A toy car has two axles, and one part should serve for both; 100,000 a year. Only the rear one carries a gear.

Positions are from mid-length:

- Brackets with 2.2 mm holes lie from 30 to 32.5 mm on each side. The axle turns in them dry.
- Wheels push on by hand. Their blind bores end at 45 mm and grip the last 5 mm; they measure 1.95 to 2.04 mm.
- The gear's bore is 3 mm long and 2.15 to 2.24 mm wide. It slides on from the left end and must stop with its inner end 4.25 mm left of the middle. Beyond that it has a recess 3.2 mm wide and 1.5 mm deep.
- A hand on the car can make the floor push up with 40 N at 39.1 mm on one side.
- Stall torque is 3.8 mN m.
- If one wheel is lost, the axle must not leave the car.

Bending sets the diameter. The floor's 40 N acts 7.85 mm outside the bracket's middle, so the rod carries 314 N mm, or 400 MPa at 2 mm. Drawn C45 should take that.

The gear has to pass the wheel's seat and still grip. A 3 mm length is therefore upset to 2.2 mm, after a short taper, and ends at a collar 3 mm across and 0.8 mm long. The collar stops the gear and fits inside its recess. It can't pass a bracket's hole, so with one wheel lost the axle stays in the car.

Cold heading forms seat and collar from wire in seconds, where turning would cut most of a 3 mm bar away. The rod is 90 mm long, with its last millimetre tapered at each end to enter the wheels.

Short knurls, rolled afterwards and 0.1 mm larger than each seat, grip even the widest bores; the outline shows the seats plain. Nickel plating keeps off rust.

The part in FreeCAD (millimetres):

```python
"""Axle."""

import FreeCAD as App
import Part
from FreeCAD import Vector

AXLE_D, AXLE_L, AXLE_CHAMFER = 2, 90, 0.3
AXLE_PILOT = 1
BORE_LEAD = 0.3
GEAR_SEAT_D = 2.2  # upset, so that the gear slides freely over the wheel's knurl and along the shank
COLLAR_D, COLLAR_L, COLLAR_EDGE = 3, 0.8, 0.2
GEAR_Y = -5
GEAR_HUB_L = 4.5
RECESS_L = 1.5
GEAR_STOP_Y, GEAR_SEAT_L = GEAR_Y + GEAR_HUB_L / 2 - RECESS_L, GEAR_HUB_L - RECESS_L


def axle_profile():
    """The axle as headed, as (r, z) from its left end to its right; its z is the car's y."""
    r, end, seat_from = AXLE_D / 2, AXLE_L / 2, GEAR_STOP_Y - GEAR_SEAT_L
    collar_r, collar_to = COLLAR_D / 2, GEAR_STOP_Y + COLLAR_L
    return [(0, -end), (r - AXLE_CHAMFER, -end), (r, AXLE_PILOT - end),
            (r, seat_from - BORE_LEAD), (GEAR_SEAT_D / 2, seat_from), (GEAR_SEAT_D / 2, GEAR_STOP_Y),
            (collar_r - COLLAR_EDGE, GEAR_STOP_Y), (collar_r, GEAR_STOP_Y + COLLAR_EDGE), (r, collar_to),
            (r, end - AXLE_PILOT), (r - AXLE_CHAMFER, end), (0, end)]


points = [Vector(r, 0, z) for r, z in axle_profile()]
profile = Part.Face(Part.makePolygon(points + points[:1]))
axle = profile.revolve(Vector(0, 0, 0), Vector(0, 0, 1), 360)

result = axle
Part.show(result)
```
